Pilots set the view of a racing drone by turning its camera up or down. This part holds the camera and turns between two fixed cheeks, from 5° down to 25° up.

Datum: the pivot, x to the rear, z up, camera level.
- Camera: 19 x 19 mm body, 5.5 g, back at x = -5.5, facing forward, with an M2 hole in each side 5 mm ahead of its back. It goes in from the front.
- Its lead leaves at the middle of the back, with a plug 5 x 4.2 mm.
- Cheeks: 23.1 mm apart at the pivot, closing to 22.9 mm 11 mm below. An M2 screw through each clamps this part at the pivot, and is slackened and tightened often.
- A 1.5 mm stop pin each side, at x = 6.3, z = 1.1. The half that enters this part is grooved to grip in a 1.5 mm hole.
- A floor lies 14 mm below the pivot, with screw heads up to 12.4 mm below it.
- 20,000 a year.

Friction has to hold the angle, so the cradle offers the cheeks broad flat flanks, 22.9 mm over all. Moulded PA6-GF30 keeps them stiff under the clamp.

Screws that are worked often would wear a thread in plastic, so each pivot hole is 3 mm across for a heat-set M2 insert. The flanks are about 4.3 mm thick there, enough for a 4 mm insert, and the space between them is open to the rear for the lead. The stop pins press into 1.5 mm holes.

The camera sits in a shallow pocket, 19.1 x 19.3 mm, against a 1.5 mm back wall. An ear on each side reaches forward to its screw. Those holes are countersunk, because the cheeks leave no room for heads. An 8 mm hole in the back wall passes the plug, which measures 6.5 mm corner to corner.

The back wall is 22 mm high. It hangs lowest at 5° down, where its edge is 11.6 mm below the pivot and still clears the screw heads.

CAD program (OpenSCAD, mm):

```openscad
// Camera cradle.

$fn = 96;
eps = 0.01;

SIDES = [-1, 1];

function polar(radius, angle) = [radius * cos(angle), radius * sin(angle)];

CLEAR = 2.2;
DRAFT = 0.7;
WALL = 1.5;
TILT_POSE = -5;
CHEEK_R = 8.5;
GUIDE_R = 6.4;
GUIDE_ANGLE = 15;
GUIDE_PIN = 1.5;
CRADLE_W = 22.9;
INSERT_HOLE = 3;
CAMERA_LEAD_HOLE = 8;  // passes a three-way JST GH plug, 5 x 4.2
// 19 mm micro camera, an M2 hole in each side
CAMERA_W = 19;
CAMERA_BACK = -5.5;
CAMERA_SCREW = 5;
CAMERA_SINK = 4.8;

back = CAMERA_BACK + WALL;
ear = CAMERA_BACK - CAMERA_SCREW;
wide = CRADLE_W / 2;

gap = 14.2 / 2;
gap_end = gap + 15 * tan(DRAFT);
spread = 10 * tan(0.5);
guide = polar(GUIDE_R, GUIDE_ANGLE + TILT_POSE);

// Places children at x and z on the outer face of one side, with +z pointing into the part
module flank(side, x = 0, z = 0) {
    translate([x, side * wide, z])
        rotate([side * 90, 0, 0])
            children();
}

// Extrudes an x-z profile over the full width
module across() {
    rotate([90, 0, 0])
        linear_extrude(2 * wide, center = true)
            children();
}

// Two cheeks with a drafted gap between them
module cheeks() {
    difference() {
        across()
            intersection() {
                union() {
                    circle(CHEEK_R - 0.2);
                    polygon([[back, -9.2], [1.5, -8], [1.5, 8], [back, 9.2]]);
                }
                translate([back, -15])
                    square([15, 30]);
            }
        linear_extrude(30, center = true)
            polygon([
                [back - eps, -gap],
                [back + 15, -gap_end],
                [back + 15, gap_end],
                [back - eps, gap]
            ]);
    }
}

module plate() {
    translate([back - 3, 0, 0])
        rotate([90, 0, 90])
            linear_extrude(3)
                offset(r = 1.5)
                    square([2 * wide - 3, 22 - 3], center = true);
}

// an ear for each of the camera's screws
module ears() {
    across()
        offset(r = 1)
            offset(delta = -1)
                polygon([
                    [ear - 3.5, 3.3],
                    [CAMERA_BACK, 5],
                    [CAMERA_BACK, -5],
                    [ear - 3.5, -3.3]
                ]);
}

// The camera's pocket widens towards its mouth
module pocket() {
    translate([CAMERA_BACK, 0, 0])
        rotate([0, -90, 0])
            hull()
                for (i = SIDES, j = SIDES)
                    translate([i * ((CAMERA_W + 0.3) / 2 - 1), j * ((CAMERA_W + 0.1) / 2 - 1), 0])
                        cylinder(h = 10, r1 = 1, r2 = 1 + spread);
}

module lead_hole() {
    translate([CAMERA_BACK - eps, 0, 0])
        rotate([0, 90, 0])
            cylinder(h = WALL + 2 * eps, d = CAMERA_LEAD_HOLE);
}

module screw_hole() {
    translate([0, 0, -eps]) {
        cylinder(h = 3 + eps, d = CLEAR);
        cylinder(h = CAMERA_SINK / 2 + eps, r1 = CAMERA_SINK / 2 + eps, r2 = 0);
    }
}

module blind_hole(d) {
    translate([0, 0, -eps])
        cylinder(h = 5 + eps, d = d);
}

difference() {
    union() {
        cheeks();
        plate();
        ears();
    }
    pocket();
    lead_hole();
    for (side = SIDES) {
        flank(side, ear) screw_hole();
        flank(side) blind_hole(INSERT_HOLE);  // M2 heat-set inserts
        flank(side, guide[0], guide[1]) blind_hole(GUIDE_PIN);
    }
}
```
